- Eight M3 screws come up through a robot's head and the fixed flange of an arm's reducer. This part takes their ends.
- Datum: the flange's top face, on the reducer's axis.
- Flange: 74 mm outside, eight 3.5 holes on a 64 circle. The screws end 3.0 above it.
- The reducer's body, 54 across, rises through the middle.
- The arm's drive ring is already on the reducer when the screws go in. It turns round and over the flange, with a 77 bore and a ceiling 4.0 above the datum, so no tool reaches the screw ends.
- Tipping load: 10 N at 615 mm, plus the arm's own 40 N (estimated) at 290 at most, together 18 N m.
- Clean room air, 15 to 35 °C.
- 600 a year, two in each robot.

Loose nuts would spin, because no spanner gets under the drive ring. One ring with eight M3 threads cannot turn once the first screw has caught, and it goes on before the drive ring does.

It is as wide as the flange, 74, which leaves 1.5 to the turning bore. Its own bore of 54.4 passes the reducer's body with 0.2 to spare all round. Sheet 3.04 thick gives each screw six turns of thread and stays 0.96 under the turning ceiling.

The tipping load pulls the worst screw with about 4 × 18 / (8 × 0.064) = 141 N. Stainless 304 holds a thread this short better than aluminium would, and needs no coating in clean air. The ring is laser-cut, then drilled and tapped.

The model, in CadQuery:

```python
"""Nut ring."""

import cadquery as cq

STEEL_SHEET = 3.04
OD = 74
BOLTS = 64
COUNT = 8
BODY = 54

ring = (
    cq.Workplane("XY")
    .circle(OD / 2)
    .circle((BODY + 0.4) / 2)
    .extrude(STEEL_SHEET)
    .cut(
        cq.Workplane("XY")
        .polarArray(BOLTS / 2, 0, 360, COUNT)
        .circle(3 / 2)  # M3
        .extrude(STEEL_SHEET)
    )
)

result = ring
```
